A marker buoy sits on the boat's deck until the crew lets it go. This part hangs under the buoy, is held by a latch, and tows the line up. Two a year, in sea water.

Datum: the top of the deck foot, where the buoy's flat base rests. An M12 bolt comes down through the buoy and enters 18 mm below the datum. The foot's bore is 27 mm for the top 4 mm, then flares to 48 mm at 22 mm down. The deck hole below is 48 mm.

The latch pin, 8 mm across, comes in from one side, 47 mm down, and stops 4 mm short of the axis; it draws back 10 mm. A 2.5 mm line must be tied on below the pin. The buoy pulls up with about 100 N. It may tip as it leaves and must not hook on anything.

The danger is jamming, not strength. The stem is 25 mm across for its top 8 mm, which centres the buoy with 1 mm all round in the foot. From there it tapers to 14 mm at the tip, 73 mm down, so the clearance grows once it has risen 8 mm, and a tipping buoy still slides out.

The latch hole is 9 mm for the 8 mm pin, so a little growth or misalignment doesn't bind it. The stem is 18.4 mm thick there, and the pin reaches about 5 mm into it, plenty for 100 N. Drawn back 10 mm, it is clear. A 5 mm hole 16 mm lower takes the line. The line bends over its rims, and on sharp ones it would chafe through as the buoy tugs in the waves, so both rims have a smooth 1 mm radius.

The M12 thread is 22 mm deep and ends above the latch hole. I turn it from 316, since a rusty stem could seize in its foot.

The model, in build123d:

```python
"""Buoy stem. The latch's pin stands in its upper hole, and the line is tied through the lower."""

from collections import namedtuple
from math import cos, radians, sin, tan
from build123d import *

PITCH = {3: 0.5, 4: 0.7, 5: 0.8, 6: 1, 8: 1.25, 10: 1.5, 12: 1.75, 16: 2, 24: 3}
CORE = {3: 2.5, 4: 3.3, 5: 4.2, 6: 5, 8: 6.8, 10: 8.5, 12: 10.2, 16: 14, 24: 21}  # tap drills
BEAM_TOP = 1720
BUOY_FOOT = 22
STEM_TIP = 14
STEM_LAND = 4
STEM_D = 25
LATCH_Z = 1695
LATCH_PIN = 8
Via = namedtuple("Via", "u v")  # a point that an arc passes on its way between two corners
HIGH = (Align.CENTER, Align.CENTER, Align.MAX)


def outline(*corners, bevel=False):
    """A face through corners (u, v). A third number rounds that corner, or chamfers it with bevel."""
    points, ends, edges = [Vector(c[0], c[1]) for c in corners], [], []
    for k, (corner, p) in enumerate(zip(corners, points)):
        if len(corner) == 2:
            ends.append((p, p))
            continue
        a, b = (points[k - 1] - p).normalized(), (points[(k + 1) % len(points)] - p).normalized()
        half = radians(a.get_angle(b)) / 2
        back = corner[2] if bevel else corner[2] / tan(half)
        ends.append((p + a * back, p + b * back))
    for k, corner in enumerate(corners):
        (start, end), after = ends[k], (k + 1) % len(corners)
        if isinstance(corner, Via):
            edges.append(Edge.make_three_point_arc(ends[k - 1][1], start, ends[after][0]))
            continue
        if len(corner) == 3:
            edges.append(Edge.make_line(start, end) if bevel else Edge.make_tangent_arc(start, points[k] - start, end))
        if not isinstance(corners[after], Via) and (ends[after][0] - end).length > 1e-6:
            edges.append(Edge.make_line(end, ends[after][0]))
    return Face(Wire(edges))


def section(*corners):
    """Half of a round piece, as (radius, z) or (radius, z, chamfer)."""
    return Plane.XZ * outline(*corners, bevel=True)


def polar(r, angle, about=(0, 0)):
    return about[0] + r * cos(radians(angle)), about[1] + r * sin(radians(angle))


def facing(point, way, x=None):
    return Location(Plane(tuple(point), x_dir=x, z_dir=way))


def drill(d, depth, *places):
    with Locations(*places):
        Cylinder(d / 2, depth, align=HIGH, mode=Mode.SUBTRACT)


def tap(d, depth, *places):
    """Blind threads; the core hole runs on for two and a half pitches."""
    core, floor = CORE[d] / 2, -depth - 2.5 * PITCH[d]
    cutter = Solid.revolve(section((0, 0), (d / 2, 0), (d / 2, -depth), (core, -depth), (core, floor), (0, floor - 0.6 * core)), 360, Axis.Z)
    with Locations(*places):
        add(cutter, mode=Mode.SUBTRACT)


def cross_hole(d, z, length, angle=0):
    drill(d, length, facing((*polar(length / 2, angle), z), (*polar(1, angle), 0)))


LINE_DROP = 16

r, latch = STEM_D / 2, LATCH_Z - BEAM_TOP - BUOY_FOOT
with BuildPart() as stem:
    revolve(Rot(0, 0, 90) * section((0, 0), (r, 0, 1), (r, -2 * STEM_LAND), (STEM_TIP / 2, latch - 26, 2), (0, latch - 26)), Axis.Z)  # turned, so that the surface's seam misses the cross holes
    tap(12, 22, (0, 0))
    cross_hole(LATCH_PIN + 1, latch, STEM_D)
    cross_hole(5, latch - LINE_DROP, STEM_D)
    fillet([e for e in stem.edges() if e.geom_type == GeomType.BSPLINE and (e @ 0.5).Z < latch - LINE_DROP / 2], 1)  # the line bends over these rims

result = stem.part
```
